- Front half of a calf cuff on a walking aid. It takes the shin's forward push, 340 N at worst.
- Datum: the calf's upright axis and a level on it; angles count from the back.
- The calf is about 110 mm across, with a 4 mm foam pad between it and this part.
- The part slides in from the front, inside a rear shell of 60 mm inner radius (from 35 mm below to 35 mm above the level). In front of the axis the rear shell's sides run straight forward, 60 mm from the middle plane.
- On each side the rear shell has an ear, 60 to 63 mm from the middle plane. Its slot is 8.6 mm wide, open forward, 35 mm above the level, and ends 11 mm in front of the axis. This part's stud stands 18 mm in front of the axis, so that the straps can draw the part in by 3 mm. An M4 screw with a 12 mm washer keeps the part in it.
- Two 20 mm straps pull it back, 170 N each. Each is held by an M4 screw at ±127°, 8 mm below the level, with its underside 63 mm from the axis.
- Worn against sweat; 20 a year.

The shell has to fit between a padded leg and a rear shell of 60 mm radius, so there is room for only a thin wall. I make it 1 mm, with an outer radius of 59.9 mm. It ends about 10 mm in front of the axis, where the rear shell's sides run straight, so the gap outside is about 1 mm there.

Twenty a year in a shape that follows the calf suits sintered PA12, built upright, without a mould.

A crowned belt 44 mm high runs round the front at strap level and stiffens the wall between the straps. It adds about 1.9 mm at the very front and fades out toward the sides.

Each strap gets a flat 16 mm seat that flares out into the wall, which spreads the pull. The strap leaves the seat 37° outward of straight back, so to pull back with 170 N it draws on the seat with 170 / cos 37° = 213 N. The seat stands about 4 mm above the inner face, enough for a 4 mm M4 insert.

An 8 mm stud on each side runs in the ear's slot with 0.3 mm above and below, and 3 mm behind for the straps to take up. It stands 0.3 mm proud of the ear, so the washer does not pinch and the shell slides by hand. A 12 mm shoulder backs it inside. The two rear corners are rounded to 14 mm.

CAD program (CadQuery, mm):

```python
"""Shin shell.

Origin: the middle of the ankle's axis, x to the back, y across, z up. The brief's datum is CUFF: its level crosses the calf's axis
9 mm behind and 310 mm above the origin, and the axis leans 6 degrees forward. The calf shell is the brief's rear shell.
"""

import math
import cadquery as cq

SIDES = (-1, 1)
INSERT_HOLE = {3: 4, 4: 5, 5: 6.4}
SHORT_INSERT = 4
CUFF = cq.Location((9, 0, 310), (0, -6, 0))  # the calf's axis
CUFF_R = 61.5
CUFF_ROWS = [(-250, -30, 48, 58.5), (-185, -24, 49, 58.5), (-125, -14, 54, 58.5), (-75, -3, 60, 60), (-35, 0, CUFF_R, CUFF_R),
             (0, 0, CUFF_R, CUFF_R), (35, 0, CUFF_R, CUFF_R), (65, 0, 64, 63)]  # height, centre, half depth, half width
CALF_T = 1.5
SHIN_T = 1
SHELL_GAP = 0.1
SHIN_OUTLINE, SHIN_CORNER = [(-80, 355), (-5, 363), (3, 234), (-80, 224)], 14
BOSS_D = 10
STUD_AT, SHIN_STUD_D, STUD_PLAY, EAR_T = (-18, 35), 8, 0.3, 3  # a stud on each side of the shin shell lies in an open slot of the calf shell's ear
LARGE_WASHER = (4.3, 12, 1)
EAR_Y = CUFF_R - CALF_T
STUD_Y = EAR_Y + EAR_T + STUD_PLAY
STRAP_T = 1.5
STRAP_Z = -8
STRAP_ANGLE = 127
STRAP_SEAT_D, STRAP_PAD = 16, (54, 36, 10)  # the strap's seat runs out into the shin shell's wall: length, height and depth of its foot
BELT_W, BELT_T, BELT_SHIFT = 44, 2, 3  # between the seats the wall is crowned, fullest in front
BUCKLE_BASE = 3.5
BUCKLE_Y = 64.5
STRAP_Y, STRAP_KNEE = BUCKLE_Y + BUCKLE_BASE, -17
STRAP_R = STRAP_KNEE * math.cos(math.radians(STRAP_ANGLE)) + STRAP_Y * math.sin(math.radians(STRAP_ANGLE))
STRAP_SEAT_R = STRAP_R - STRAP_T  # under the doubler that is sewn to the strap's end


def polar(r, angle):
    return r * math.cos(math.radians(angle)), r * math.sin(math.radians(angle))


def side_plane(side, y):
    """A face at one side of the leg: Y up, Z outward."""
    return cq.Plane((0, side * y, 0), (-side, 0, 0), (0, side, 0))


def cuff_plane(side, angle, z, r):
    """A seat on the cuff, at an angle from its back: Y up, Z outward."""
    x, y = polar(1, side * angle)
    return cq.Plane(CUFF * cq.Plane((r * x, r * y, z), (-y, x, 0), (x, y, 0)).location)


def stud_plane(side, y):
    """A face square to the shin shell's stud: Y up, Z outward."""
    return cq.Plane(CUFF * cq.Location((STUD_AT[0], 0, STUD_AT[1])) * side_plane(side, y).location)


SHIN_R = CUFF_R - CALF_T - SHELL_GAP


def calf(inset):
    """The cast of the calf, less an inset all round."""
    sections, count = [], 24
    for z, x, depth, width in CUFF_ROWS:
        points = []
        for c, s in (polar(1, 180 + k * 360 / count) for k in range(count)):
            point = CUFF * cq.Location((x + (depth - inset) * c, (width - inset) * s, z))
            points.append(cq.Vector(*point.toTuple()[0]))
        edge = cq.Edge.makeSpline(points, periodic=True, parameters=list(range(count + 1)))
        sections.append(cq.Wire.assembleEdges([edge]))
    return cq.Workplane(obj=cq.Solid.makeLoft(sections))


def insert_hole(plane, d, length):
    return cq.Workplane(plane).circle(INSERT_HOLE[d] / 2).extrude(-length)


length, height, depth = STRAP_PAD
shell = calf(CALF_T + SHELL_GAP)

belt = CUFF * cq.Location((-BELT_SHIFT, 0, STRAP_Z))
r = SHIN_R - BELT_SHIFT - SHELL_GAP
shell = shell.union(
    cq.Workplane(cq.Plane(belt * cq.Plane.named("XZ").location))
    .moveTo(r, -BELT_W / 2)
    .threePointArc((r + BELT_T, 0), (r, BELT_W / 2))
    .lineTo(0, BELT_W / 2)
    .lineTo(0, -BELT_W / 2)
    .close()
    .revolve(360, (0, 0), (0, 1))
)

for side in SIDES:  # seats of the straps
    shell = shell.union(
        cq.Workplane(cuff_plane(side, STRAP_ANGLE, STRAP_Z, STRAP_SEAT_R))
        .circle(STRAP_SEAT_D / 2)
        .workplane(offset=-depth)
        .ellipse(length / 2, height / 2)
        .loft(ruled=True)
    )

trim = (
    cq.Workplane("XZ", origin=(0, 2 * CUFF_R, 0))
    .polyline(SHIN_OUTLINE)
    .close()
    .extrude(4 * CUFF_R)
    .edges("|Y")
    .filter(lambda e: e.Center().x > -10)
    .fillet(SHIN_CORNER)
)
shell = shell.intersect(trim)

for side in SIDES:
    stud = cq.Workplane(stud_plane(side, STUD_Y)).circle(SHIN_STUD_D / 2).extrude(-BOSS_D)
    # its shoulder, inside the ear
    shoulder = cq.Workplane(stud_plane(side, EAR_Y - 2 * STUD_PLAY)).circle(LARGE_WASHER[1] / 2).extrude(-BOSS_D)
    shell = (
        shell.union(stud)
        .union(shoulder)
        .cut(insert_hole(stud_plane(side, STUD_Y), 4, SHORT_INSERT + 2))
        .cut(insert_hole(cuff_plane(side, STRAP_ANGLE, STRAP_Z, STRAP_SEAT_R), 4, SHORT_INSERT + 2))
    )

result = shell.cut(calf(CALF_T + SHELL_GAP + SHIN_T))
```
